- Carries the torque of an arm's elbow from its gear to the cheek beside it, inside the output bearing.
- Datum: the cheek's face on the joint's axis, z into the joint.
- Cheek: a 14 mm centring bore, seven M5 clearance holes and one 5 mm dowel hole, evenly spaced on a 36 mm circle. Its 50 mm nose bears on the bearing's inner ring.
- Crossed roller bearing: bore 45, z = 0 to 10. Its inner ring is 56.5 mm across.
- Gear cup: a 32 mm boss, 4 thick, seated at z = 10, with eight M5 holes on a 24 mm circle. The cup widens at z = 12.4.
- Housing bore behind the bearing: 55 mm.
- A 10 mm cable tube is bonded through the middle.
- Torque 60 N m, 120 at peak, both ways.
- Sealed and greased.
- 50 a year.

Two bolt circles have to share a disc 45 mm across and 10 mm thick. The two sets are staggered, and 3.3 mm of metal stays between neighbouring threads. Outside the larger circle only 2 mm is left under the bearing, so I use 7075.

At 120 N m, friction of 0.15 asks 120 / (8 × 0.012 × 0.15) = 8.3 kN of each gear screw, which is too much for grade 8.8, so they have to be 10.9 or better. The seven outer screws need 6.3 kN each, and a dowel helps them.

Behind the bearing a lip of 54 mm, 2 mm thick, holds the inner ring against the cheek's nose, so tilting loads cannot draw the hub out. It clears the housing by 0.5 mm and the cup by 0.4. The inner ring itself does not clear: at 56.5 mm it overlaps the shoulder round the housing's 55 mm bore by 0.75 mm all round, with no gap along the axis, and rubs as the joint turns. Nothing on the hub can cure that, so I ask the housing's designer for a relief 58 mm across and 0.5 mm deep in that shoulder, from z = 10 to 10.5, before the joint is made. It frees the inner ring by 0.5 mm along the axis and 0.75 mm all round, and the outer ring still seats on the shoulder outside it. The hub is drawn to suit and keeps its shape. Inside the lip, a 32.02 mm recess centres the gear's boss. A 14 mm spigot centres the cheek.

It is turned from both sides. Threads and dowel hole are made in one set-up, so they line up.

The part in FreeCAD (millimetres):

```python
"""Large output hub."""

import math
import FreeCAD as App
import Part
from FreeCAD import Vector

TIGHT = 0.01  # a journal over its bearing's bore
CABLE_TUBE = 10
HUB_PILOT = 14
OUTPUT_DOWEL_L = 10

# The large drive, along z from the housing's output face
bearing = (45, 70)  # bore, outside
span = 10  # over the output bearings
face = 10  # of the hub, under the flexspline
boss = (32, 4, 24, 5, 12)  # flexspline's boss: diameter, thickness, screw circle, screw, its length
output = (36, 5, 5)  # screw circle, screw, dowel
count = 8  # screws in the hub

Z = Vector(0, 0, 1)


def circle_of(pcd, count, start=0):
    angles = [math.radians(start + k * 360 / count) for k in range(count)]
    return [Vector(pcd / 2 * math.cos(a), pcd / 2 * math.sin(a), 0) for a in angles]


def staggered(pcd, count):
    return circle_of(pcd, count, 180 / count)


def rod(d, z0, z1, at):
    return Part.makeCylinder(d / 2, z1 - z0, at + Z * z0)


def cup_screws():
    return [rod(boss[3], 0, face, at) for at in staggered(boss[2], count)]


def output_screws():
    """A dowel takes the first place, and lets the arm's cable pass between the screw heads."""
    return [rod(output[1], 0, face + 2, at) for at in circle_of(output[0], count)[1:]]


def output_holes():
    """The dowels stand half in the hub and half in what it turns."""
    return [rod(output[2], 0, OUTPUT_DOWEL_L / 2 + 1, at) for at in circle_of(output[0], 1)]


def output_hub_section():
    """A lip behind the bearing takes the tilting load; the flexspline is centred in it."""
    bore, pilot = (CABLE_TUBE + 0.03) / 2, (HUB_PILOT - 0.03) / 2
    seat, lip, back = (bearing[0] + TIGHT) / 2, (bearing[0] + 9) / 2, face + 2
    recess = (boss[0] + 0.02) / 2
    r = 0.4  # in the corner between seat and lip

    # Drawn on the -x side, so that the seam falls in a screw hole
    def at(x, z):
        return Vector(-x, 0, z)

    start, end = at(seat, span - r), at(seat + r, span)
    middle = at(seat + r - r * math.sqrt(0.5), span - r + r * math.sqrt(0.5))
    corner = Part.Arc(start, middle, end).toShape()
    rest = Part.makePolygon([
        end,
        at(lip, span),
        at(lip, back),
        at(recess + 0.3, back),
        at(recess, back - 0.3),
        at(recess, face),
        at(bore + 0.3, face),
        at(bore, face - 0.3),
        at(bore, -2),
        at(pilot - 0.4, -2),
        at(pilot, -2 + 0.4),
        at(pilot, 0),
        at(seat - 0.5, 0),
        at(seat, 0.5),
        start,
    ])
    return Part.Face(Part.Wire([corner] + rest.Edges))


hub = output_hub_section().revolve(Vector(0, 0, 0), Z, 360)
hub = hub.cut(cup_screws() + output_screws() + output_holes())

result = hub
Part.show(result)
```
